The transformer in our 450 W supply needs a magnetic core in two identical halves, pushed into the wound former from both ends until they meet.

Take the former's axis and mid-length as datum. Its round bore is 13 at the narrowest, it is 28.2 long, and its flanges are 28.9 across. The core lies level and closes round the coil on both sides. Ribs on the former pass 6.3 below the axis, under the core's ends. Across the axis there is room for 44.

The primary has 30 turns and receives 310 V pulses of 2.8 µs at 100 kHz. Keep the flux swing under 0.3 T. The transformer passes its energy straight on and resets in every cycle, so the core stores none.

Air around it is warm, and finished units travel by truck. Two per supply makes 200,000 halves a year.

At 100 kHz a steel core would overheat from eddy currents, so this is manganese-zinc ferrite, pressed and fired. Its sides run along the pressing direction, so the half leaves the die without undercuts.

The flux sets the centre leg. At 12.46 mm across it has 122 mm², and the swing is 310 x 2.8 / (30 x 122) = 0.24 T, under the 0.3 allowed. It enters the 13 bore with 0.27 a side.

The flux then splits in two. Each outer leg has about 62 mm² and the back, 12.5 x 5.2, has 65 each way, so no part is tighter than the centre.

The legs are 14.6 long. Two halves enclose 29.2, which leaves 1 mm over the former's length, so the faces meet before the former stops them. The 30.1 window clears the flanges by 0.6 a side. At 12.5 high, the core passes just above the ribs.

The mating faces are ground after firing. With no energy to store, the core needs no air gap, and a rough joint would add one.

CAD program (build123d, mm):

```python
"""Core half. ETD 39; the mating face is z = 0."""

from build123d import *

CORE_W, CORE_HALF, CORE_LEG, CORE_WINDOW, CORE_WINDOW_HALF = 39.1, 19.8, 12.5, 30.1, 14.6
grinding_stock = 0

with BuildPart() as core:
    with BuildSketch(Plane.XY.offset(-CORE_HALF)):
        Rectangle(CORE_LEG, CORE_W)
    extrude(amount=CORE_HALF - CORE_WINDOW_HALF)
    with BuildSketch(Plane.XY.offset(-CORE_WINDOW_HALF)):
        Rectangle(CORE_LEG, CORE_W)
        Circle(CORE_WINDOW / 2, mode=Mode.SUBTRACT)
        Circle(CORE_LEG / 2 - 0.02)
    extrude(amount=CORE_WINDOW_HALF + grinding_stock)

result = core.part
```
